- Job: closes the mouth of a stator slot, so that no wire gets out into the rotor's gap or touches iron.
- Slot, in radii from the motor's axis: mouth 2.5 mm wide up to 56 mm; sloping shoulders to 56.8 mm, where the slot is 4.9 mm wide; then it widens between parallel 5 mm teeth, 10° apart, down to 77 mm.
- Liner: 0.25 mm insulation on the slot's sides and bottom, starting at radius 56.8 mm. It stands out 3 mm at each end of the 160 mm core.
- It goes in endwise after the wires, and resin then fills the slot.
- 600 V DC link; winding up to 155 °C.
- 36 in each motor, 108,000 a year.

A flat strip would leave a path round its edges to the bare shoulders, so the wedge is a channel. Its back lies across the mouth at radius 56.2 mm and its legs run down inside the liner to 60.2 mm. They lap the liner by 3.4 mm, and that is the path from wire to iron.

The back is 4.3 mm wide over a 2.5 mm mouth, so it can't be pushed out into the gap. The legs splay with the slot's sides.

Aramid paper stands the temperature and takes up resin. At 0.38 mm it is stiff enough to slide in endwise and costs the wires little room. It is cut and folded, with 1 mm bends, to one section along its length. At 166 mm it ends level with the liner, beyond the core's sharp end sheets.

The part in build123d (millimetres):

```python
"""Slot wedge. A channel that caps the wires, inside the legs of the liner."""

from math import cos, radians, tan
from build123d import *

CORE_L = 160
SLOTS = 36
TOOTH_W = 5
WEDGE_R, WEDGE_END_R, WEDGE_T, WEDGE_BEND = 56.2, 60.2, 0.38, 1  # its legs lap the liner by 3.4
LINER_T, CUFF = 0.25, 3


def mirrored(points):
    """An outline that is symmetric about X, from its upper half."""
    return [(x, -y, *r) for x, y, *r in points] + points[::-1]


def outline(points, plane=Plane.XY):
    """A face through the points; a third number rounds that corner."""
    face = Face(Wire.make_polygon([p[:2] for p in points]))
    for x, y, *radius in points:
        if radius:
            face = face.fillet_2d(radius[0], [face.vertices().sort_by_distance((x, y, 0))[0]])
    return plane * face


def flank(r, inset=0):
    """A point on the side of a slot, between teeth of even width."""
    half = radians(180 / SLOTS)
    return r, r * tan(half) - (TOOTH_W / 2 + inset) / cos(half)


WEDGE_INSIDE = [(*flank(WEDGE_R + WEDGE_T, LINER_T + WEDGE_T), WEDGE_BEND - WEDGE_T), flank(WEDGE_END_R, LINER_T + WEDGE_T), flank(WEDGE_END_R, LINER_T)]
WEDGE = mirrored([*WEDGE_INSIDE, (*flank(WEDGE_R, LINER_T), WEDGE_BEND)])

with BuildPart() as wedge:
    extrude(outline(WEDGE), CORE_L + 2 * CUFF, dir=(0, 0, 1))

result = wedge.part
```
